The rear of a treadmill stand rests on a removable base that joins two arms, one on each upright. The arms are 28.6 mm round tube, level, 21.3 mm above the floor and 564 mm apart between axes. Their end faces, which face rearward, are the datum. A solid steel spigot is welded 20 mm deep into each end of your part and turned to suit its bore.

Two floor pads, each held from below by a 4.2 mm tapping screw, sit 181 mm either side of the centre and must be at least 90 mm behind the datum for stability. Two transport wheels in steel forks are welded on behind the pads. Someone leaning hard on one side of the handrail can load one pad with 810 N. Sweat and wet floors are normal. 30,000 a year.

One bent tube can join both arms and carry the pads and wheels without corner welds. I use 28.6 mm steel tube, to run on flush from the arms, with a 2 mm wall. It goes straight back for 49 mm, turns through a 50 mm radius, crosses the machine and returns. The cross run is 99 mm behind the joints, which meets the 90 mm with a little over.

A pad is 141 mm from the nearer joint, measured diagonally. Even if all of that acted in bending, 810 x 141 = 114 Nm on 1,040 mm³ gives 110 MPa, under half the yield of S235.

Each end has two 8 mm holes, one below and one on the inner side, 10 mm from the end. Plug welds through them fix the spigot and leave the joint face clean. Two 3.3 mm holes underneath take the pad screws. The tube is bent, drilled, welded and powder coated.

CAD program (FreeCAD, mm):

```python
"""Base tube. x across from the middle, y forward, z up from the tube's axis; the joint faces are at y = -70."""

import math

import FreeCAD as App
import Part
from FreeCAD import Vector

SIDES = (-1, 1)
base_section = (28.6, 2)
plug_d = 8
pilot = {2.9: 2.3, 3.5: 2.8, 4.2: 3.3, 4.8: 3.8}  # for tapping screws
upright_x = 282
base_seam = -70
base_y = -169
base_bend = 50
wheel_x = 181

spigot_from = base_seam - 20
bend_x, bend_y = upright_x - base_bend, base_y + base_bend
bend_mid = base_bend * math.sqrt(0.5)
base_path = Part.Wire([
    Part.makeLine(Vector(-upright_x, base_seam, 0), Vector(-upright_x, bend_y, 0)),
    Part.Arc(
        Vector(-upright_x, bend_y, 0),
        Vector(-bend_x - bend_mid, bend_y - bend_mid, 0),
        Vector(-bend_x, base_y, 0),
    ).toShape(),
    Part.makeLine(Vector(-bend_x, base_y, 0), Vector(bend_x, base_y, 0)),
    Part.Arc(
        Vector(bend_x, base_y, 0),
        Vector(bend_x + bend_mid, bend_y - bend_mid, 0),
        Vector(upright_x, bend_y, 0),
    ).toShape(),
    Part.makeLine(Vector(upright_x, bend_y, 0), Vector(upright_x, base_seam, 0)),
])
base_r, plug_y = base_section[0] / 2, (spigot_from + base_seam) / 2


def sweep_circle(r):
    circle = Part.makeCircle(r, Vector(-upright_x, base_seam, 0), Vector(0, -1, 0))
    return base_path.makePipeShell([Part.Wire([circle])], True, False)


base = sweep_circle(base_r).cut(sweep_circle(base_r - base_section[1]))

for k in SIDES:
    wheel_hole = Part.makeCylinder(pilot[4.2] / 2, 3, Vector(k * wheel_x, base_y, -base_r))
    plug_hole = Part.makeCylinder(plug_d / 2, 4, Vector(k * upright_x, plug_y, -base_r))
    side_hole = Part.makeCylinder(
        plug_d / 2, 4, Vector(k * (upright_x - base_r), plug_y, 0), Vector(k, 0, 0)
    )
    base = base.cut(wheel_hole).cut(plug_hole).cut(side_hole)

result = base
Part.show(result)
```
